- Carries both hinge arms of a lid, inside the rear wall of a pool robot's shell.
- Datum: hinge axis at mid-width; x rearward, y across, z up.
- Shell: two screw bosses end at z = -9.6, at x = 1, y = ±22, for 3.5 x 13 mm screws driven from below. The rear wall slopes, from about x = 12 at z = -12 to x = 4.7 at z = 6.
- Arms: inner faces at y = ±39.3. Each has a 4.8 mm pin that points inward and ends at y = ±35.7.
- The arms are fixed to the lid, so they can't spread.
- Load: with the open lid pushed against its stop, each pin pushes forward and down with about 140 N.
- Chlorinated water, sun when open. 40,000 a year.

This is a shallow tray, moulded in ASA with 2.4 mm walls. Its floor lies under the two bosses and is clamped there. Its end walls carry the pins in 5.1 mm bores, loose enough for sand and draft. With the arms fixed to the lid, the pins can't leave the bores, so no clips are needed.

At the stop, 140 N on a 4.8 mm pin in a 2.4 mm wall is about 12 MPa of bearing pressure, which ASA takes for a short push. The downward share goes to the two screws, only about 16 mm inboard of the end walls, so the floor bends little. A front wall joins the two ends, but it leans on nothing, so the forward push also ends at the screws. About 115 N of each 140 N points forward, 10.8 mm above the middle of the floor, which tips the tray with about 1.2 N m at each screw. On a plain strip of floor some 17 mm wide and 2.4 mm thick that would be roughly 76 MPa, and ASA yields at about 50. So two ribs stand beside each screw, 1.5 mm thick at the foot, 8 mm high and 5.5 mm to either side of its middle, which leaves 9.5 mm between them for the boss. They run from the front wall to the rear edge, and are cut back there at the same slope as the end walls, to clear the shell; they bring the stress to about 18 MPa.

The rear is open and its end walls are cut back at a slope, because the shell's wall leans in there. About 0.5 mm remains between each end and its arm. All inside corners of the tray have a radius, except at the ribs, whose feet lie close to the neutral axis.

The part in OpenSCAD (millimetres):

```openscad
// Hinge bar. The axes run as in the brief, but the hinge axis lies at x = 270, z = 211.

$fn = 96;

DRAFT = 0.6;
WALL = 2.4;  // floor and walls of the tray
COVE = WALL / 2;
CLEAR = 3.9;

HINGE = [270, 211];
HINGE_PIN = 4.8;
HINGE_ARM_Y = 45.6;
HINGE_ARM_WIDTH = 12.6;
BAR_SCREWS = [[271, -22], [271, 22]];
BAR_Z = 201.4;

x = HINGE[0];
z = HINGE[1];
half = HINGE_ARM_Y - HINGE_ARM_WIDTH / 2 - 0.3;

// A rectangle extruded from start to end; it narrows by the draft, or widens if that is negative.
module prism(u0, u1, v0, v1, start, end, draft = DRAFT) {
    width = u1 - u0;
    depth = v1 - v0;
    inset = (end - start) * tan(draft);
    translate([(u0 + u1) / 2, (v0 + v1) / 2, start])
        linear_extrude(height = end - start, scale = [1 - 2 * inset / width, 1 - 2 * inset / depth])
            square([width, depth], center = true);
}

// A ball with points at its poles, so that it touches the floor
module ball(radius) {
    rotate_extrude()
        polygon([for (a = [-90 : 3.75 : 90]) radius * [cos(a), sin(a)]]);
}

// A room that widens upward by the draft, with its floor and upright edges rounded.
// Its top lies above end.
module rounded_room(u0, u1, v0, v1, start, end, radius) {
    hull()
        for (h = [radius, end - start]) {
            inset = radius / cos(DRAFT) - h * tan(DRAFT);
            for (u = [u0 + inset, u1 - inset], v = [v0 + inset, v1 - inset])
                translate([u, v, start + h])
                    ball(radius);
        }
}

module hinge_bores() {
    for (side = [-1, 1])
        translate([x, side * 35, z])
            rotate([-side * 90, 0, 0])
                cylinder(d = HINGE_PIN + 0.3, h = 25);
}

// Two ribs beside each screw stiffen the floor, where the push on the pins tips the tray
module ribs() {
    for (at = BAR_SCREWS, side = [-1, 1]) {
        y = at[1] + side * 5.5;
        prism(x - 8, x + 9, y - 0.75, y + 0.75, BAR_Z - 1, BAR_Z + 8);
    }
}

difference() {
    prism(x - 9, x + 8, -half + 0.3, half - 0.3, BAR_Z - WALL, z + 6, -DRAFT);

    difference() {
        rounded_room(x - 9 + WALL, x + 12, -half + 0.3 + WALL, half - 0.3 - WALL, BAR_Z, z + 7, COVE);
        ribs();
    }

    // Sloping front
    rotate([90, 0, 0])
        linear_extrude(height = 100, center = true)
            polygon([[x + 9, z - 9], [x + 12, z + 7], [x + 3.5, z + 7]]);

    hinge_bores();

    for (at = BAR_SCREWS)
        translate([at[0], at[1], BAR_Z - 3])
            cylinder(d = CLEAR, h = 4);
}
```
